- Root of a quadcopter's arm: joins a carbon tube to the central frame and lets the whole arm be unscrewed.
- Datum: craft centre, x out along the arm, z = 0 at the tube's axis.
- Tube: 8 mm outside, 6 mm bore, starting at x = 20. It must not be drilled.
- Frame: a flat face at z = 0 as far as x = 50, with a half-round cover over the tube, which ends at x = 20 in the upper half of a 5.4 mm eye for the wires. Its pilot holes for 2 mm screws, 8 mm long, are at x = 28, y = ±7.6, and take 5 mm of thread.
- Four wires leave the tube's inner end and turn upward.
- Loads at the foot, x = 199: 30 N up, or 15 N sideways at z = -112.
- The flat face sets the motor upright within 0.3 degrees.
- 80,000 a year; no slides in the mould.

With no hole allowed in the tube, it is glued. A half-round trough under it, 30 mm long, gives about 377 mm² of bond. The sideways load twists the tube with 15 x 112 = 1,680 N mm, which is 1.1 MPa in the glue. A half trough also leaves the mould without a slide, where a closed socket would not.

In the hard landing the cap pivots on its outer end at x = 50. The screws, 22 mm further in, share 30 x 149 / 22, about 200 N. That calls for glass-filled nylon and for a lug 3 mm thick under the screw heads; the rest of the flange is 1.6 mm.

The trough ends in the lower half of a smaller eye of 5.4 mm; the frame's cover has the upper half, against which the wires turn up. Together they form the eye that stops the tube at x = 20 and keeps the wires off its cut edge. The wide flat top seats on the frame and holds the angle that was set when the tube was bonded.

The part in CadQuery (millimetres):

```python
"""Arm cap. The root of an arm: the tube is bonded into it, and its flat face, screwed to the hub, keeps the motor upright"""

import math
import cadquery as cq

CLEAR = 2.2
TUBE_D = 8
TUBE_START = 20
BOND_PLAY = 0.1
HUB_T = 1.6
HUB_REACH = 50
HUB_SCREW_R = 28
HUB_SCREW_SIDE = 7.6
HUB_SCREW_Z = -3
RIDGE_T = 1.3
RIDGE_START = 18.5
WIRE_EYE = 5.4
ARM_CAP_HALF, ARM_CAP_LUG = 7.5, (8, 20.4)


def rod(d, x0, x1):
    return cq.Workplane("YZ", origin=(x0, 0, 0)).circle(d / 2).extrude(x1 - x0)


def ridge():
    """A half-round ridge under a tube."""
    x0, x1 = RIDGE_START, HUB_REACH - 0.2
    lean = TUBE_D * math.tan(math.radians(2))
    block = (
        cq.Workplane("XZ")
        .polyline([(x0, 0), (x1, 0), (x1 - lean, -TUBE_D), (x0 + lean, -TUBE_D)])
        .close()
        .extrude(TUBE_D, both=True)
    )
    return rod(TUBE_D + 2 * RIDGE_T, 0, HUB_REACH).intersect(block)


def tube_seat():
    """It ends in a smaller eye, which stops the tube and keeps the wires off its cut edge."""
    return rod(TUBE_D + BOND_PLAY, TUBE_START - 0.1, HUB_REACH + 2).union(rod(WIRE_EYE, RIDGE_START - 1, TUBE_START))


plate = (
    cq.Workplane("XY", origin=((RIDGE_START + HUB_REACH) / 2 - 0.1, 0, -HUB_T))
    .box(HUB_REACH - RIDGE_START + 0.2, 2 * ARM_CAP_HALF, HUB_T, centered=(True, True, False))
    .edges("|Z")
    .fillet(1)
)
lug = (
    cq.Workplane("XY", origin=(HUB_SCREW_R, 0, 0))
    .placeSketch(cq.Sketch().rect(*ARM_CAP_LUG).vertices().fillet(2))
    .extrude(HUB_SCREW_Z, taper=2)
)
screws = (
    cq.Workplane("XY")
    .pushPoints([(HUB_SCREW_R, side * HUB_SCREW_SIDE) for side in (-1, 1)])
    .circle(CLEAR / 2)
    .extrude(HUB_SCREW_Z)
)

result = plate.union(lug).union(ridge()).cut(tube_seat()).cut(screws)
```
